Behind the plate of a cord feeder, a small lever swings about 8° on a shoulder screw when the operator threads new cord. Something has to keep the lever away from the plate.
- The shoulder is 6 mm in diameter and 16 mm long, and seats against the plate.
- The lever's hub is 9.8 mm thick and 16 mm wide, and lies under the screw's head.
- The lever must swing freely with the screw fully tight, yet have less than 0.5 mm of end play.
- It moves a few times a day, with hardly any load along the screw.
- Yearly need: 200.

End play decides the length. The shoulder gives 16 mm and the hub takes 9.8, which leaves 6.2 mm. A spacer of 5.9 mm leaves 0.3 mm, enough to swing freely and within the 0.5 mm allowed.

It is a plain ring, turned from aluminium bar, drilled and parted off in one clamping. The 6.2 mm bore slips over the 6 mm shoulder without having to be reamed, since the spacer guides nothing. An outside diameter of 12 mm gives the lever a flat ring 2.9 mm wide to lean on and stays inside the hub's 16 mm width.

A bronze or plastic bearing washer would gain nothing at a few small swings a day. A boss milled onto the lever would do the same job, but would mean cutting the rest of its face away.

The model, in CadQuery:

```python
"""Lever spacer."""

import cadquery as cq

PINCH_GAP = 5.9
LEVER_SPACER = (12, 6.2)

result = (
    cq.Workplane("XY")
    .circle(LEVER_SPACER[0] / 2)
    .circle(LEVER_SPACER[1] / 2)
    .extrude(PINCH_GAP)
)
```
